- Turns a servo's arm and its angle sensor. Datum: the lower bush's flange face, z = 0, on the output axis; +x runs along the case to its nearer end, z up.
- Bush: bore 2 mm, z = -2.4 to 0. Ball bearing: bore 5, z = 5.5 to 7.5.
- Sensor rotor: D-shaped hole 1.94 across and 1.47 over its flat, z = -5.35 to -3.1, pushed on from below. At centre its flat lies on the -x side.
- Driven by a pinion of 12 teeth, module 0.25, shift +0.3, 6.125 mm away, 12° from -x towards -y, z = 3.1 to 5.35. Its own wheel lies below z = 3.1.
- The gear room is 10.3 mm wide.
- Arm: 25-tooth spline, 4.9 across, M2.5 screw, above z = 8.3.
- Two fixed posts, up to z = 2.5 and from 2.7 mm off the axis, stop it 96° each way. They are set for a stop 1.6 mm wide that points away from the pinion at centre.
- 0.34 N m at stall; 32 N sideways on the arm.
- 50,000 a year.

Arm, wheel, stop and sensor must never slip against each other, so spline, wheel, lug and stem are one piece. Metal injection moulding forms the fine teeth and the spline together. 420 stainless steel hardens through to 46 HRC and needs no plating. The M2.5 thread, 4 mm deep, is cut before hardening, and the two bearing seats are ground after it.

The centre distance gives the wheel 49 - 12 = 37 teeth. It is 9.6 mm over the tips, which fits the 10.3 mm room, and its 2 mm face carries 0.34 / 0.004625 = 74 N.

The stem is 1.97 mm in the 2 mm bush, and the upper seat is 4.99 mm, a slip fit in the bearing. A 5.7 mm collar sits 0.1 mm under the bearing as end float. The lug reaches 3.8 mm out under the wheel and hangs low enough to meet the posts. A ramp on the stem's flat turns the sensor's rotor into line.

CAD program (CadQuery, mm):

```python
"""Output gear. Spline, bearing seat, wheel, stop lug, journal and the flat for the potentiometer in one piece. Heights count from the case's floor: the brief's z = 0 is at 18.5 here."""

import math
import cadquery as cq

LEAD_IN = 0.15
DECK = 18.1
BOSS_TOP = 26.8
MESHES = [(0.15, 11, 26, 0.4), (0.15, 12, 48, 0.4), (0.15, 14, 46, 0.4), (0.2, 12, 33, 0.3), (0.25, 12, 37, 0.3)]
BACKLASH = 0.03
MAIN_ANGLE = 12  # the driving pinion stands this many degrees off the case's centre line, from -x towards -y
SPLINE_D, SPLINE_TEETH, SPLINE_MODULE, SPLINE_ANGLE, SPLINE_TIP, SPLINE_CHAMFER = 4.9, 25, 0.18, 30, 30.4, 0.4
SPLINE_SHIFT = (SPLINE_D / SPLINE_MODULE - SPLINE_TEETH - 2) / 2
HORN_THREAD = 2.5
HORN_DRILL = 2.05
HORN_MOUTH = 2.7
HORN_DEEP = 4
HORN_DRILL_DEEP = 5.4
WHEEL_Z, WHEEL_FACE, COLLAR_D, OUTPUT_FLOAT = 21.8, 2, 5.7, 0.1
HUB_D, JOURNAL_D, STEM_END, FLAT_ACROSS, FLAT_L, FLAT_RAMP = 3.2, 1.97, 13.2, 1.5, 2.6, 0.6
LUG_R, LUG_W, LUG_Z = 3.8, 1.6, 18.9  # the stop lug under the wheel
BEARING_BORE = 5
BEARING_Z = 24
BEARING_SLIP = 0.01
BUSH_FLANGE = 0.4
HUB_Z, COLLAR_TOP = DECK + BUSH_FLANGE, BEARING_Z - OUTPUT_FLOAT


def level(z):
    return cq.Workplane("XY", origin=(0, 0, z))


def tip_d(module, teeth, shift):
    return module * (teeth + 2 + 2 * shift)


def wheel_of(mesh):
    module, _, teeth, shift = MESHES[mesh]
    return module, teeth, -shift


def involute(z, module, teeth, shift, angle=20):
    """The outline of a spur gear at height z with one tooth on +x."""
    alpha = math.radians(angle)
    pitch_r, tip_r = module * teeth / 2, tip_d(module, teeth, shift) / 2
    base_r, root_r = pitch_r * math.cos(alpha), pitch_r - (1.25 - shift) * module
    inv = lambda a: math.tan(a) - a
    thick = module * (math.pi / 2 + 2 * shift * math.tan(alpha)) - BACKLASH / 2
    half = lambda r: thick / 2 / pitch_r + inv(alpha) - inv(math.acos(min(1, base_r / r)))
    polar = lambda r, a: (r * math.cos(a), r * math.sin(a))
    foot_r, step = root_r + 0.25 * module, 2 * math.pi / teeth
    radii = [foot_r + (tip_r - foot_r) * k / 4 for k in range(5)]
    outline = level(z).moveTo(*polar(foot_r, -half(foot_r)))
    for a in (k * step for k in range(teeth)):
        outline = (
            outline.spline([polar(r, a - half(r)) for r in radii[1:]], includeCurrent=True)
            .threePointArc(polar(tip_r, a), polar(tip_r, a + half(tip_r)))
            .spline([polar(r, a + half(r)) for r in reversed(radii[:-1])], includeCurrent=True)
            .threePointArc(polar(root_r, a + step / 2), polar(foot_r, a + step - half(foot_r)))
        )
    return outline.close()


def turned(*points):
    """The solid of a half section of (radius, height) points about the z axis."""
    return cq.Workplane("XZ").polyline(points).close().revolve(360, (0, 0, 0), (0, 1, 0))


wheel_top, tip_r, seat_r = WHEEL_Z + WHEEL_FACE, SPLINE_D / 2, (BEARING_BORE - BEARING_SLIP) / 2
flat_x = JOURNAL_D / 2 - FLAT_ACROSS

gear = involute(BOSS_TOP, SPLINE_MODULE, SPLINE_TEETH, SPLINE_SHIFT, angle=SPLINE_ANGLE).extrude(SPLINE_TIP - BOSS_TOP)
gear = gear.cut(turned((tip_r - SPLINE_CHAMFER, SPLINE_TIP), (tip_r + 0.1, SPLINE_TIP - SPLINE_CHAMFER - 0.1), (tip_r + 0.1, SPLINE_TIP)))
wheel = involute(WHEEL_Z, *wheel_of(4)).extrude(WHEEL_FACE)
shaft = turned(
    (0, STEM_END), (JOURNAL_D / 2 - 0.2, STEM_END), (JOURNAL_D / 2, STEM_END + 0.2), (JOURNAL_D / 2, HUB_Z), (HUB_D / 2, HUB_Z), (HUB_D / 2, wheel_top),
    (COLLAR_D / 2, wheel_top), (COLLAR_D / 2, COLLAR_TOP), (seat_r, COLLAR_TOP), (seat_r, BOSS_TOP - LEAD_IN), (seat_r - LEAD_IN, BOSS_TOP), (0, BOSS_TOP),
)
gear = gear.union(shaft).union(wheel)

# The flat, with a ramp that turns the potentiometer's rotor into line
flat = (
    cq.Workplane("XZ")
    .polyline([(flat_x + FLAT_RAMP / 2, STEM_END), (flat_x, STEM_END + FLAT_RAMP), (flat_x, STEM_END + FLAT_L), (-HUB_D, STEM_END + FLAT_L), (-HUB_D, STEM_END)])
    .close()
    .extrude(HUB_D, both=True)
)
gear = gear.cut(flat)

# At centre the lug points away from the driving pinion
lug_x = math.sqrt(LUG_R**2 - (LUG_W / 2) ** 2)
lug = (
    level(LUG_Z)
    .moveTo(0, -LUG_W / 2)
    .lineTo(lug_x, -LUG_W / 2)
    .threePointArc((LUG_R, 0), (lug_x, LUG_W / 2))
    .lineTo(0, LUG_W / 2)
    .close()
    .extrude(WHEEL_Z - LUG_Z)
    .rotate((0, 0, 0), (0, 0, 1), MAIN_ANGLE)
)
gear = gear.union(lug)

horn_hole = turned(
    (0, SPLINE_TIP), (HORN_MOUTH / 2, SPLINE_TIP), (HORN_THREAD / 2, SPLINE_TIP - (HORN_MOUTH - HORN_THREAD) / 2), (HORN_THREAD / 2, SPLINE_TIP - HORN_DEEP),
    (HORN_DRILL / 2, SPLINE_TIP - HORN_DEEP), (HORN_DRILL / 2, SPLINE_TIP - HORN_DRILL_DEEP), (0, SPLINE_TIP - HORN_DRILL_DEEP - 0.3 * HORN_DRILL),
)
result = gear.cut(horn_hole)
```
